The rotor mast of a 35 kg unmanned helicopter needs its top bearing held between two side frames. This block does that.

Take the mast's axis as x = y = 0 and the bearing's upper face as z = 0. The bearing is a 6002, 15 × 32 × 9 mm. A collar on the 15 mm mast rests on its inner ring from above. The frames' inner faces are at x = ±30; each is 2 mm sheet with two reamed 5.03 mm holes at y = ±14, z = -6, for 5 mm shoulder screws with M4 threads. Keep within 20 mm below z = 0, since servos lie underneath, and within 50 mm ahead of the mast.

The rotor pushes sideways here with up to 250 N, and at rest its weight of about 30 N hangs on the bearing. The mast must stay square to the gears below. We build 150 a year.

Position matters more than strength here: 250 N on a 32 × 9 mm seat is under 1 MPa. I mill the block from 6061-T6, 60 mm wide to fill the frames and 12 mm thick.

The bearing goes in from above, into a 31.99 mm seat 9 mm deep. A 3 mm floor with a 27 mm hole stays under its outer ring and carries the rotor's weight at rest, so no retaining ring is needed.

Each end has two holes reamed to 5.03 mm for 4.5 mm, with M4 threads behind. The screws' shoulders locate the block on both frames, which threads in clearance holes wouldn't do. The holes end about 3 mm short of the bearing seat.

The block is 38 mm long at the frames and 44 mm in the middle, which leaves 6 mm of metal ahead of and behind the bearing. It is milled in two set-ups, and the end holes are drilled in a jig.

CAD program (CadQuery, mm):

```python
"""Bearing block. Its underside lies on z = 0 here, so the bearing's upper face, the brief's z = 0, is at z = 12."""

import cadquery as cq

PITCHES = {3: 0.5, 4: 0.7, 5: 0.8, 6: 1, 8: 1.25, 10: 1.5}
FIT_HOLE, FIT_DEEP = 5.03, 4.5  # reamed for the 5 mm shoulders of the fitted screws
LEAD_IN, PRESS = 0.5, 0.01  # chamfer of a bore; interference of a bearing ring
FRAME_HALF = 30
BLOCK_T, BLOCK_SCREW_Y = 12, 14
MAST_BEARING = (15, 32, 9)


def both_sides(half):
    """The corners of an outline that is symmetric about u = 0."""
    return list(half) + [(-u, v) for u, v in half[::-1] if u]


def fitted_tap(d, depth):
    """A blind thread behind the reamed seat of a fitted screw, with its core hole three pitches deeper."""
    core, deep = d - PITCHES[d], depth + 3 * PITCHES[d]
    profile = [
        (0, 0),
        (0, FIT_HOLE / 2),
        (-FIT_DEEP, FIT_HOLE / 2),
        (-FIT_DEEP - 0.3 * (FIT_HOLE - d), d / 2),
        (-depth, d / 2),
        (-depth, core / 2),
        (-deep, core / 2),
        (-deep - 0.3 * core, 0),
    ]
    return (
        cq.Workplane("XY", origin=(FRAME_HALF, BLOCK_SCREW_Y, BLOCK_T / 2))
        .polyline(profile)
        .close()
        .revolve(360, (0, 0, 0), (1, 0, 0))
    )


# the cone's slope is 0.3 * diameter over its radius, so it meets the thread 0.3 * (FIT_HOLE - d) behind the seat
block = (
    cq.Workplane("XY")
    .polyline(both_sides([(12, -22), (18, -19), (FRAME_HALF, -19), (FRAME_HALF, 19), (18, 19), (12, 22)]))
    .close()
    .extrude(BLOCK_T)
)
for u, radius in ((12, 6), (18, 7), (FRAME_HALF, 1)):
    block = block.edges("|Z").filter(lambda e: abs(abs(e.Center().x) - u) < 1e-3).fillet(radius)

# bearing seat
block = (
    block.faces(">Z")
    .workplane(origin=(0, 0, BLOCK_T))
    .cboreHole(27, MAST_BEARING[1] - PRESS, MAST_BEARING[2])
    .faces(">Z")
    .edges("%CIRCLE")
    .edges(cq.selectors.RadiusNthSelector(-1))
    .chamfer(LEAD_IN)
)

# the threads for both side frames
screw_hole = fitted_tap(4, FIT_DEEP + 9)
screw_holes = screw_hole.mirror("XZ", union=True).mirror("YZ", union=True)

result = block.cut(screw_holes)
```
